Four identical stiffeners brace the square column of a robot pedestal, one on the middle of each face. Each year 8,000 are needed.

- Each stands between a foot plate and a top plate that are 461 mm apart.
- The foot plate reaches 100 mm beyond the column's face, the top plate 50 mm.
- Fillet welds of 6 mm run round the column at both plates; the stiffener must pass over them.
- The stiffeners are set against the column before the top plate goes on.
- It is welded to the column and to both plates, and its ends need room for a fillet.
- Tilting moment at the floor: up to 2.8 kN m, reversing with every robot move.

The moment grows toward the floor, so the rib is a tapered blade: 92 mm deep at the foot and 45 mm at the top. That leaves 8 mm and 5 mm of plate beyond it for the end welds.

Both inner corners are cut off by 12 mm, which clears the column's 6 mm fillets. The rib is as tall as the column, 461 mm: the top plate is laid on both, so the rib needs no play to slide in.

If two opposite ribs took the whole moment, about 404 mm apart, each would carry 2,800/0.404 = 6.9 kN. The foot bears on 80 × 15 mm, so that is 6 N/mm². The 15 mm thickness therefore serves stiffness.

The rib is laser cut from S235 plate, the easiest steel to weld here, and needs no further work.

CAD program (OpenSCAD, mm):

```openscad
// Rib.

$fn = 96;

PEDESTAL_H = 500;
PLATE_T = 20;
TOP_T = 19; // the top plate, faced after welding
COLUMN_H = PEDESTAL_H - PLATE_T - TOP_T;
RIB_T = 15;
RIB_TOP = 45;
RIB_FOOT = 92;

module rib_flat() {
    snipe = 12; // clears the column's seams
    polygon([
        [0, snipe],
        [snipe, 0],
        [RIB_FOOT, 0],
        [RIB_TOP, COLUMN_H],
        [snipe, COLUMN_H],
        [0, COLUMN_H - snipe]
    ]);
}

module rib() {
    linear_extrude(height = RIB_T)
        rib_flat();
}

rib();
```
